- Distributes oil from one pump line to five double-acting cylinders on a felling head.
- Datum: the valves' mounting face (x = 0, x to the rear), the head's centre line (y = 0) and the tops of two support posts (z = 0).
- Posts: M10 threads at x = 30, y = ±70.5.
- Five valves to ISO 4401-03, spools upright, at z = 40 and y = −94, −47, 0, 47 and 94. The first two pass 10 l/min each, the others 49. As their rods draw in, the third and fourth cylinders return 71 l/min each and the fifth 73.
- Hoses, all leaving downward: two G 3/4 supply lines, four G 1/4, six G 3/8.
- Relief cartridge M27 × 2, fitted from above. Its nose seals in a 23 mm bore down to 57 mm deep. It may have to pass 150 l/min.
- A junction box on top: two M5 screws, 116 mm apart.
- 210 bar, peaks of 230.
- Room under the cover: x to 114, y ±126, z to 150. Up to x = 7 and z = 16 a frame plate narrows it to y = −119.
- 80 a year.

Five valves in a row call for one block with two long galleries, one for pressure and one for return. At 80 a year it is milled and drilled from S355 flat bar, 242 × 100 × 95 mm, then zinc plated.

The galleries are 20.5 mm, one above the other, with 19.5 mm of steel between them. Two valves at 49 l/min give 4.9 m/s there, the 142 l/min that the third and fourth cylinders return together gives 7.2, and the relief's 150 l/min gives 7.6. Each is drilled from its own end, stops inside the block and is closed by one M22 plug.

From each valve face, two slanted 7.5 mm holes reach the galleries directly, so they need no plugs. The work ports run straight back and meet 7 mm risers from the underside. At 49 l/min these see 21 m/s, and 32 when the fifth cylinder returns its 73 l/min; both are accepted over so short a way.

The relief cavity drops from the top through the return gallery into the pressure gallery, so it joins them without further drilling. Two 11 mm through holes take the post screws.

CAD program (build123d, mm):

```python
"""Manifold, in the head's coordinates: the brief's datum lies at (200, 0, 276)."""

import math
from collections import namedtuple
from build123d import *

SIDES = (-1, 1)
MANIFOLD_X, MANIFOLD_Y, MANIFOLD_Z = (200, 300), (-118, 124), (276, 371)
VALVE_Z, VALVE_PITCH = 316, 47
STATIONS = {name: (k - 2) * VALVE_PITCH for k, name in enumerate(("accumulator", "tilt", "near knife", "far knife", "grapple"))}
VALVE_PT, VALVE_AB, VALVE_SCREWS, WAY_D = 10.4, 8.75, ((15.5, -21.5), (16.25, 19)), 7.5  # ISO 4401-03 face, from the middle of its four ports
RISER_D = 7
PORT_A_X, PORT_B_X, GALLERY_X, GALLERY_Z, GALLERY_D, GALLERY_END = 213, 247, 274, (300, 340), 20.5, 87
INLET_X = 280
INLET_P_Y = 55
INLET_T_Y = 105
RELIEF_Y = -70.5
HOLD_DOWN = (230, 70.5)
RELIEF_MOUTH, RELIEF_THREAD, RELIEF_CHAMBER, RELIEF_NOSE, RELIEF_INLET = (29.4, 3), (27, 2, 19), (25, 43), (23, 57), (18, 66)
BOX_AT = (271, 16)
BOX_PITCH = 116
Port = namedtuple("Port", "d pitch deep spanner ferrule reach")
G14, G38, G34 = Port(13.16, 1.337, 9, 17, 15, 35), Port(16.66, 1.337, 10, 22, 21, 45), Port(26.44, 1.814, 12, 32, 31, 66)
PITCH = {5: 0.8, 6: 1, 8: 1.25, 10: 1.5, 12: 1.75, 16: 2, 20: 2.5, 24: 3}
CORNER = (Align.MIN, Align.MIN, Align.MIN)


def on_side(at, side):
    return at[0], side * abs(at[1])


def pair(at):
    return [on_side(at, side) for side in SIDES]


VALVE_HOLES = [(side * y, z) for side in SIDES for y, z in VALVE_SCREWS]


def outline(corners):
    """A face through the corners, each rounded by its radius."""
    with BuildSketch() as face:
        Polygon(*[corner[:2] for corner in corners], align=None)
        for x, y, radius in corners:
            if radius:
                fillet(face.vertices().sort_by_distance((x, y, 0))[0], radius)
    return face.sketch


def turned(profile):
    """A turned piece from its half section: corners (diameter, z), with a radius where one is rounded."""
    with BuildPart() as piece:
        with BuildSketch(Plane.XZ):
            add(outline([(d / 2, z, sum(radius)) for d, z, *radius in profile]))
        revolve(axis=Axis.Z)
    return piece.part


def manifold_holes():
    """Each hole: mouth, way in, drill, depth at full diameter, and its thread (diameter, pitch, depth) or None."""
    (x0, x1), (y0, y1), (z0, z1) = MANIFOLD_X, MANIFOLD_Y, MANIFOLD_Z
    up, down, back, plug = (0, 0, 1), (0, 0, -1), (1, 0, 0), (22, 1.5, 13)
    holes = [((GALLERY_X, y0, GALLERY_Z[0]), (0, 1, 0), GALLERY_D, GALLERY_END - y0, plug),  # pressure gallery
             ((GALLERY_X, y1, GALLERY_Z[1]), (0, -1, 0), GALLERY_D, y1 + GALLERY_END, plug),  # return gallery
             ((INLET_X, INLET_P_Y, z0), up, 24.5, 20, (G34.d, G34.pitch, G34.deep + 1)),
             ((INLET_X, INLET_T_Y, z0), up, 24.5, 16, (G34.d, G34.pitch, G34.deep + 1)),
             ((INLET_X, INLET_T_Y, z0), up, 18, GALLERY_Z[1] + 4 - z0, None)]
    for name, y in STATIONS.items():
        port, core = (G14, 11.8) if name in ("accumulator", "tilt") else (G38, 15.25)
        for side, x, z in zip(SIDES, (PORT_A_X, PORT_B_X), GALLERY_Z):
            slant = Vector(GALLERY_X - x0, 0, z - VALVE_Z)
            holes += [((x0, y + side * VALVE_PT, VALVE_Z), tuple(slant.normalized()), WAY_D, round(slant.length) - 7, None),  # P, T
                      ((x0, y, VALVE_Z + side * VALVE_AB), back, WAY_D, x - x0 + 2, None),  # A, B
                      ((x, y, z0), up, core, port.deep + 5, (port.d, port.pitch, port.deep + 1)),
                      ((x, y, z0), up, RISER_D, VALVE_Z + side * VALVE_AB + 2 - z0, None)]
        holes += [((x0, y + dy, VALVE_Z + dz), back, 4.2, 14, (5, PITCH[5], 12)) for dy, dz in VALVE_HOLES]
    holes += [((*at, z1), down, 11, z1 - z0, None) for at in pair(HOLD_DOWN)]
    return holes + [((BOX_AT[0], BOX_AT[1] + side * BOX_PITCH / 2, z1), down, 4.2, 12, (5, PITCH[5], 10)) for side in SIDES]


def relief_cavity():
    """Joins the galleries. The nose seal passes the return gallery in the wider chamber and enters its reamed seat over a 30 degree lead-in."""
    (mouth, seat), (size, _, tapped_to), (chamber, deep), (nose, reamed), (inlet, drilled) = RELIEF_MOUTH, RELIEF_THREAD, RELIEF_CHAMBER, RELIEF_NOSE, RELIEF_INLET
    lead, pilot = (chamber - nose) / 2 / math.tan(math.radians(30)), nose - 0.25
    return turned([(0, -2), (mouth, -2), (mouth, seat), (size, seat), (size, tapped_to), (chamber, tapped_to), (chamber, deep), (nose, deep + lead), (nose, reamed), (pilot, reamed),
                   (pilot, reamed + 1), (inlet, reamed + 1 + 0.3 * (pilot - inlet)), (inlet, drilled), (0, drilled + 0.3 * inlet)])


with BuildPart() as block:
    with Locations((MANIFOLD_X[0], MANIFOLD_Y[0], MANIFOLD_Z[0])):
        Box(*[b - a for a, b in (MANIFOLD_X, MANIFOLD_Y, MANIFOLD_Z)], align=CORNER)
    drills = [Plane((GALLERY_X, RELIEF_Y, MANIFOLD_Z[1]), z_dir=(0, 0, -1)) * relief_cavity()]
    for at, way, d, depth, thread in manifold_holes():
        mouth = [(0, -2), (thread[0], -2), (thread[0], thread[2]), (d, thread[2])] if thread else [(0, -2), (d, -2)]
        drills.append(Plane(at, z_dir=way) * turned([*mouth, (d, depth), (0, depth + 0.3 * d)]))
    add(drills, mode=Mode.SUBTRACT)

result = block.part
```
